The control panel of a pool cleaner needs a watertight back for 0.3 bar outside; 30,000 a year. It rests on the flat tops of two pump ducts, which are the datum plane, with its origin midway between the pumps. Each duct has a 3.7 mm hole at x = ±24. The PC panel is 106 × 57 mm with 7 mm corners. The middle of its inner face is at x = -17.9, 14.4 mm up, and the face rises 3° toward +x; a lip 1.5 mm deep stands 2.25 mm inside its edge. The circuit board and its screws hang 7.4 mm below that face. A sheathed 4 mm lead with four cores leaves downward at (0, 14), where the ducts leave a gap 25 mm wide.

A joint that nobody opens is best welded, so the cup is moulded in PC like the panel. A 60° ridge, 0.35 mm high, runs round its rim and melts in ultrasonic welding. The rim slopes 3° to meet the panel, while the floor stays level on the ducts.

Walls and floor are 2 mm. Treated as a plate of 102 × 52 mm, the floor sees 0.6 × 0.03 × 52² / 2² = 12 MPa at 0.3 bar, well below PC's strength. It keeps more than 2 mm from the board's screws, so it can bow a little.

Two pegs of 3.5 mm enter the ducts' holes and locate the pod without screws.

The lead leaves through a neck 9 mm long, which is filled with resin. Its bore is 7 mm at the outer end and narrows inward, so the water presses the plug of resin tighter. At 10.6 mm outside, the neck passes easily between the ducts.

CAD program (FreeCAD, mm):

```python
"""Panel cup. The flat tops of the ducts, from which the brief measures heights, lie at z = 136; x and y are the brief's."""

import FreeCAD as App
import Part
from FreeCAD import Vector
from math import cos, radians, tan

SIDES = (-1, 1)
WALL, THIN = 2.5, 2
DRAFT = 1
DECK_Z = 156.3
DECK_SLOPE = 3
DUCT_ROOF = ((75, 136), (150, 122))
PANEL_X = -18
PANEL_SIZE = (106, 57)
WELD_RIDGE = 0.35
NECK_AT, NECK_D, NECK_L, CUP_PEG_X, CUP_PEG_D = (0, 14), 7, 9, 24, 3.5  # the lead is potted in the cup's neck
PANEL = App.Placement(
    Vector(PANEL_X, 0, DECK_Z + PANEL_X * tan(radians(DECK_SLOPE)) - WALL / cos(radians(DECK_SLOPE))),
    App.Rotation(Vector(0, 1, 0), -DECK_SLOPE),
)


def lean(height, angle=DRAFT):
    return height * tan(radians(angle))


def pane(size, x, z, r, grow=0):
    """The outline of a level rectangle about x, with corners of radius r, grown all round."""
    a, b, r = size[0] / 2 + grow, size[1] / 2 + grow, r + grow
    u, v = a - r, b - r
    up = Vector(0, 0, 1)
    return Part.Wire([
        Part.makeLine(Vector(x + a, -v, z), Vector(x + a, v, z)),
        Part.makeCircle(r, Vector(x + u, v, z), up, 0, 90),
        Part.makeLine(Vector(x + u, b, z), Vector(x - u, b, z)),
        Part.makeCircle(r, Vector(x - u, v, z), up, 90, 180),
        Part.makeLine(Vector(x - a, v, z), Vector(x - a, -v, z)),
        Part.makeCircle(r, Vector(x - u, -v, z), up, 180, 270),
        Part.makeLine(Vector(x - u, -b, z), Vector(x + u, -b, z)),
        Part.makeCircle(r, Vector(x + u, -v, z), up, 270, 360),
    ])


def boss(at, d, z, draft=0):
    """A round boss or hole whose diameter holds at z[0]; it narrows toward z[1] by its draft, or widens if that is negative."""
    height = z[1] - z[0]
    return Part.makeCone(d / 2, d / 2 - lean(height, draft), height, Vector(at[0], at[1], z[0]))


def panel_block(size, z, r, grow=0, x=0, draft=0):
    """A block whose sizes hold at z[0], with draft as for a boss."""
    first = pane(size, x, z[0], r, grow)
    last = pane(size, x, z[1], r, grow - lean(z[1] - z[0], draft))
    return Part.makeLoft([first, last], True, True)


def weld_ridge(size, r, grow, x, z):
    """A 60 degree energy director that stands on the height z, and melts into the panel."""
    outer, inner = [
        Part.makeLoft(
            [pane(size, x, z + h, r, grow + s * (0.03 + lean(WELD_RIDGE - h, 30))) for h in (-0.1, WELD_RIDGE)],
            True, True)
        for s in (1, -1)
    ]
    return outer.cut(inner)


CUP_Z = DUCT_ROOF[0][1]  # it stands on the flat tops of the two ducts


def neck_bore(top):
    """It narrows inward, so that the water presses the resin home."""
    return boss(NECK_AT, NECK_D, (CUP_Z - NECK_L, top), DRAFT)


def make_panel_cup():
    rim = PANEL.multVec(Vector(0, 0, -WALL))
    cup = panel_block(PANEL_SIZE, (CUP_Z, CUP_Z + 20), 7, -0.25, rim.x, -DRAFT)
    cup = cup.makeFillet(2.5, [e for e in cup.Edges if e.CenterOfMass.z < CUP_Z + 1])
    above = Part.makeBox(160, 80, 20 + WALL, Vector(-80, -40, -WALL))
    cup = cup.cut(above.transformed(PANEL.toMatrix()))

    cup = cup.fuse(boss(NECK_AT, NECK_D + 3.6, (CUP_Z - NECK_L, CUP_Z + 1), -DRAFT))
    r = CUP_PEG_D / 2
    for s in SIDES:
        tip = Part.makeCone(r - 0.5, r, 0.8, Vector(s * CUP_PEG_X, 0, CUP_Z - 2.8))
        peg = Part.makeCylinder(r, 3, Vector(s * CUP_PEG_X, 0, CUP_Z - 2))
        cup = cup.fuse(peg.fuse(tip))
    cup = cup.removeSplitter()

    cup = cup.cut(panel_block(PANEL_SIZE, (CUP_Z + THIN, CUP_Z + 20), 7, -THIN - 0.25, rim.x, -DRAFT))
    cup = cup.cut(neck_bore(CUP_Z + THIN))
    ridge = weld_ridge(PANEL_SIZE, 7, -THIN / 2, 0, -WALL)
    return cup.fuse(ridge.transformed(PANEL.toMatrix())).removeSplitter()


result = make_panel_cup()
Part.show(result)
```
